Base plate of a pod gripper, everything mounted on it. Origin: centre, underside; x and y in mm.

Four hanging cups, M18 × 1, threaded over 14 mm, 7 of them below the plate's top, at (±111, −117.5) and (±90, 117.5); each must screw 2.5 mm up or down for levelling. Four 70 mm rails along x, centred at (±73, ±52), M3 screws 25 either side. Two fingers pass down through it: 70 wide, x ±76 to ±86 when shut, 20 further out when open. Motor saddle: M3 at (±29, −8). Circuit board: M3 posts at (±50, 80) and (±50, 120). Centring stem: M6 at the centre. Sensors, each with an M3 screw and a peg: on top at (47, −83) and (−97, −83), below at (0, 28) and (−30, 56), leads to the top. Four cable tie mounts on top: M3 at (26, 34), (26, −60), (−40, −112) and (−64, 92).

Case: inside 282 × 276, corners 10; end screws M3 at y ±90, side ribs M3 at (±25, ±133), finger guards from below M4 at (±133, ±40).

Pod 15 kg, shocks to 2 g. 300 yearly.

Nearly every neighbour asks for a thread, which decides the thickness. At 8 mm, a cup raised by 2.5 mm still has 4.5 mm of its thread in the plate. Strength isn't the issue: 150 N a side, 65.5 mm from rail to cup, over the 208 mm that the fingers' windows and the stem's hole leave, gives 6 × 150 × 65.5 / (208 × 8²) = 4.4 MPa.

So it is cut from 6061-T6 plate at its own thickness and black anodised, with the threads drilled in a jig. The outline fills the case's inside.

Two windows, x 74 to 108 and 74 mm wide, let the fingers through with 2 mm to spare at each end of their travel and at the sides. The ribs' screws come from below, with sunk heads. The ends' screws go into the plate's edges. A 16 mm hole at (0, 56) brings up the leads of the two sensors underneath.

The model, in build123d:

```python
"""Gripper base."""

from functools import cache
from itertools import product as combinations
from typing import NamedTuple
from build123d import *

X, Y, Z = Vector(1, 0, 0), Vector(0, 1, 0), Vector(0, 0, 1)
HERE, CUT = Location(), Mode.SUBTRACT
SHEET = 2
CATCH_RAIL_L = 120
DRUM_X = 80
DRUM_L = 21
DRUM_SEATS = {1: DRUM_X, -1: DRUM_X + DRUM_L}
GUIDE_Y = 105
GUIDE_D = 24
BELT_X = {side: seat + 10 for side, seat in DRUM_SEATS.items()}
BELT_Y = GUIDE_Y + GUIDE_D / 2 + 0.5
BELTS = [(sx * BELT_X[sy], sy * BELT_Y) for sy in (-1, 1) for sx in (-1, 1)]
GRIPPER_HALF = (143, 140)
GRIPPER_R = 12
BASE_T = 8
FINGER_X = 76
FINGER_T = 10
FINGER_HALF = 35
FINGER_RAIL_X = 73
FINGER_RAIL_Y = 52
FINGER_RAIL_L = 70
SKIRT_X = (78, 122)
CUP_THREAD = (18, 1)
PITCH = {3: 0.5, 4: 0.7, 5: 0.8, 6: 1, 8: 1.25}
CLEAR = {3: 3.4, 4: 4.5, 5: 5.5, 6: 6.6, 8: 9}
COUNTERBORE = {3: 6.5, 4: 8, 5: 10, 6: 11}
GUIDE_PITCH = 25
BOARDS = {"Controller board": (170, 90), "End board": (150, 90), "Power board": (170, 130), "Gripper board": (110, 50), "Hoist board": (70, 44), "Tuning board": (82, 84)}


def pm(v):
    return -v, v


def grid(*axes):
    """Every point with one of the given x, y and z."""
    return list(combinations(*(a if isinstance(a, (tuple, list)) else (a,) for a in axes)))


def on(at, z=Z, x=None):
    """The place at a point whose own z and x point the given ways."""
    return Location(Plane(origin=at, x_dir=x if x is not None else (Y if abs(z.X) > 0.9 else X - z * z.X), z_dir=z))


def span(v):
    return sorted(v) if isinstance(v, tuple) else pm(v)


def block(x, y, z, r=0, along=Axis.Z, mode=Mode.ADD):
    """A pad or pocket between limits (one number: to each side), with its corners rounded along one axis."""
    limits = [span(v) for v in (x, y, z)]
    with BuildPart(mode=Mode.PRIVATE) as pad:
        with Locations(tuple((a + b) / 2 for a, b in limits)):
            Box(*(b - a for a, b in limits))
        if r:
            fillet(pad.edges().filter_by(along), r)
    add(pad.part, mode=mode)


def boss(d, z, at=((0, 0, 0),), way=Z, mode=Mode.ADD):
    """Round bosses from z[0] to z[1] along the way, at points or places."""
    with Locations(*[(p if isinstance(p, Location) else on(p, way)) * Pos(0, 0, sum(z) / 2) for p in at]):
        Cylinder(d / 2, abs(z[1] - z[0]), mode=mode)


def bore(d, z, at=((0, 0, 0),), way=Z):
    boss(d, z, at, way, CUT)


class Screws(NamedTuple):
    """A set of like screws. It gives the holes of both pieces, and the screws' places."""
    kind: str
    size: int
    length: float
    grip: float  # from under the head to the thread
    seats: list
    sink: float = 0  # depth of the counterbore
    through: bool = False
    black: bool = False

    def at(self, *places):
        return self._replace(seats=[place * seat for place in places for seat in self.seats])

    def seen_from(self, place):
        return self.at(place.inverse())

    def turned(self, degrees):
        return self._replace(seats=[seat * Rot(0, 0, degrees) for seat in self.seats])


def screws(kind, size, length, grip, points, way, **words):
    """way is where the shanks point: a direction, or a function of the point."""
    return Screws(kind, size, length, grip, [on(p, -(way(p) if callable(way) else way)) for p in points], **words)


def drilled(*sets):
    """Clearance holes, counterbores and countersinks."""
    for s in sets:
        bore(CLEAR[s.size], (-s.grip, 0), s.seats)
        if s.sink:
            bore(COUNTERBORE[s.size], (0, s.sink), s.seats)
        if s.kind == SUNK:
            with Locations(*s.seats):
                Cone(s.size / 2, 1.12 * s.size, 0.62 * s.size, align=(Align.CENTER, Align.CENTER, Align.MAX), mode=CUT)


def tapped(*sets, spare=3):
    """Threads at the major diameter; a blind one runs 2 pitches past the screw, and its drill some spare pitches more."""
    for s in sets:
        end = s.length + (8 if s.through else 2 * PITCH[s.size])
        bore(s.size, (-end, -s.grip), s.seats)
        if not s.through:
            bore(round(s.size - PITCH[s.size] + 0.01, 1), (-end - spare * PITCH[s.size], -end), s.seats)


def rail_holes(length):
    count = (length - 10) // GUIDE_PITCH + 1
    return [GUIDE_PITCH * (k - (count - 1) / 2) for k in range(count)]


def rail_screws(length):
    holes = rail_holes(length)
    used = {CATCH_RAIL_L: holes[:2] + holes[3:4], FINGER_RAIL_L: holes[::2]}.get(length, holes)
    return screws(CAP, 3, 8, 3.5, grid(used, 0, 3.5), -Z, through=True)


def board_posts(name):
    w, h = BOARDS[name]
    return screws("Standoff", 3, 6, 0, grid(pm(w / 2 - 5), pm(h / 2 - 5), 0), -Z, through=name != "Tuning board")


CAP, BUTTON, SUNK = "Cap screw", "Button screw", "Countersunk screw"
HALF_TURN = Rot(0, 0, 180)
BOTH_WAYS = (HERE, HALF_TURN)
TIE_SCREWS = screws(BUTTON, 3, 6, 2, [(0, 0, 2)], -Z)  # captive in its mount
SENSOR_SCREWS, SENSOR_PEG = screws(CAP, 3, 8, 4, [(-3, 0, 4)], -Z, sink=4, through=True), Pos(4, 0, 0)
FINGER_RAILS = [Pos(FINGER_RAIL_X, y, BASE_T) for y in pm(FINGER_RAIL_Y)]
FINGER_RAIL_SCREWS = rail_screws(FINGER_RAIL_L).at(*FINGER_RAILS)
SADDLE_SCREWS = screws(BUTTON, 3, 8, SHEET, grid(pm(29), -8, BASE_T + SHEET), -Z, through=True)
ISOLATORS = [Pos(x, y, BASE_T) for x, y in BELTS]
SKIRT_SCREWS = screws(BUTTON, 4, 8, SHEET, grid(SKIRT_X[1] + 11, pm(40), -SHEET), Z, through=True)
CASE_END_SCREWS = screws(SUNK, 3, 8, SHEET, grid(GRIPPER_HALF[0], pm(90), BASE_T / 2), -X)
RIB_SCREWS = screws(CAP, 3, 10, 4.5, grid(pm(25), GRIPPER_HALF[1] - SHEET - 5, BASE_T - 4.5), Z, sink=3.5, through=True)
GRIPPER_BOARD = Pos(0, 100, BASE_T)
GRIPPER_SENSORS = [on((47, -83, BASE_T), Z, Y), on((-97, -83, BASE_T), Z, Y), on((0, 28, 0), -Z, -Y), on((-30, 56, 0), -Z, -X)]  # shut, open, seated; the last sees the flange of a FOUP aboard
GRIPPER_MOUNTS = [Pos(26, 34, BASE_T), Pos(26, -60, BASE_T), on((-40, -112, BASE_T), Z, Y), on((-64, 92, BASE_T), Z, Y)]
SEATED_LEAD = Pos(0, 56, 0)


def sensor_holes(*places, through=True):
    """A thread for its screw, and a hole for the peg that keeps it from turning."""
    tapped(SENSOR_SCREWS._replace(through=through).at(*places), spare=2)
    bore(2.5, (-12 if through else -3, 0), [place * SENSOR_PEG for place in places])


@cache
def make_gripper_base():
    with BuildPart() as p:
        block(GRIPPER_HALF[0] - SHEET, GRIPPER_HALF[1] - SHEET, (0, BASE_T), GRIPPER_R - SHEET)
        with Locations(*BOTH_WAYS):
            block((FINGER_X - 2, FINGER_X + FINGER_T + 22), FINGER_HALF + 2, (0, BASE_T), 4, mode=CUT)
        bore(CUP_THREAD[0], (-BASE_T, 0), ISOLATORS)
        bore(6, (0, BASE_T))
        bore(16, (0, BASE_T), [SEATED_LEAD])
        tapped(*[s.at(*BOTH_WAYS) for s in (FINGER_RAIL_SCREWS, SKIRT_SCREWS, CASE_END_SCREWS)])
        drilled(RIB_SCREWS.at(*BOTH_WAYS))
        tapped(SADDLE_SCREWS, board_posts("Gripper board").at(GRIPPER_BOARD))
        sensor_holes(*GRIPPER_SENSORS)
        tapped(TIE_SCREWS._replace(through=True).at(*GRIPPER_MOUNTS))
    return p.part


result = make_gripper_base()
```
